Behind each knuckle of a display hand, a gear housing ends in an open back through which its worm is fitted. We need the piece that closes it, holds the worm's rear bush, and gives the digit a smooth end that people will see and touch.

The housing's end is 16.5 mm across with a flat face; measure from there. Inside is an M10 x 0.5 thread, 3.6 mm deep. The end is round only on the digit's back: toward the knuckle it is cut away to 5.3 mm from the thread's axis, and a 6 mm slot for the wheel's teeth opens the thread there. The bronze bush has a 6 x 1.7 mm body and a 7.6 x 0.7 mm flange, whose running face belongs 3.6 mm inside the housing. The worm's journal ends 0.8 mm inside it. Thrust reaches 220 N when the thumb stalls.

The digit swings this end about under a cover, so it shouldn't have corners. No tool marks or slots may show. Five digits a hand, 600 a year.

With no slot allowed, the dome is gripped by its skin: a rubber-lined collet screws it in. Everything is then round, and the piece is turned complete from 7075 bar and anodised black.

Outside, it starts flush with the housing's rounded back at 16.5 mm and curves in over 6.3 mm to a blunt end, so nothing catches as the digit swings. Toward the knuckle, where the housing is cut away, the rim stands free, and left square it would be a sharp corner there. So it is broken by 0.1 mm all round before anodising, which shows on the back only as a fine line at the seam.

Inside the housing, a spigot reaches 2.9 mm past the shoulder. With the bush's 0.7 mm flange on it, the running face comes to 3.6 mm. The bush presses into a 6 mm blind bore, 2.6 mm deep, which clears the journal by 0.5 mm.

The M10 x 0.5 thread is short, 1.7 mm with its chamfer, and the housing's slot takes a fifth of its hold, yet 220 N over about 16 mm² is only 14 MPa. A 9.2 mm relief behind it lets the shoulder close tight on the housing. When the digit opens under load, the worm's drag on the bush turns the dome the way that unscrews it, so the thread goes in with medium threadlocker, a small drop that stays clear of the bush.

The part in CadQuery (millimetres):

```python
"""Hump dome. Z is the thread's axis and points into the housing, whose end face lies at z = -8."""

import cadquery as cq

WORM_REAR = -4.4
THRUST_D = 6
THRUST_FLANGE = 0.7
CAP_THREAD = 10
HUMP_D = 16.5
HUMP_REAR = -8
HUMP_DOME = 6.3

CAP_FACE = WORM_REAR - THRUST_FLANGE
CAP_RELIEF = 1.2
CAP_RELIEF_D = 9.2
CAP_BORE = 2.6

# screwed on in a rubber-lined collet, with medium threadlocker, so that the worm can go in from behind
dome = (
    cq.Workplane("XZ")
    .moveTo(0, CAP_FACE - CAP_BORE)
    .lineTo(THRUST_D / 2, CAP_FACE - CAP_BORE)
    .lineTo(THRUST_D / 2, CAP_FACE - 0.2)
    .lineTo(THRUST_D / 2 + 0.2, CAP_FACE)
    .lineTo(CAP_THREAD / 2 - 0.35, CAP_FACE)
    .lineTo(CAP_THREAD / 2, CAP_FACE - 0.35)
    .lineTo(CAP_THREAD / 2, HUMP_REAR + CAP_RELIEF)
    .lineTo(CAP_RELIEF_D / 2, HUMP_REAR + CAP_RELIEF)
    .lineTo(CAP_RELIEF_D / 2, HUMP_REAR)
    # the rim is broken, as it stands free toward the knuckle
    .lineTo(HUMP_D / 2 - 0.1, HUMP_REAR)
    .lineTo(HUMP_D / 2, HUMP_REAR - 0.1)
    .threePointArc((7.4, HUMP_REAR - 3), (5.1, HUMP_REAR - 5.1))
    .threePointArc((2.6, HUMP_REAR - 6), (0, HUMP_REAR - HUMP_DOME))
    .close()
    .revolve(360, (0, 0), (0, 1))
)

result = dome
```
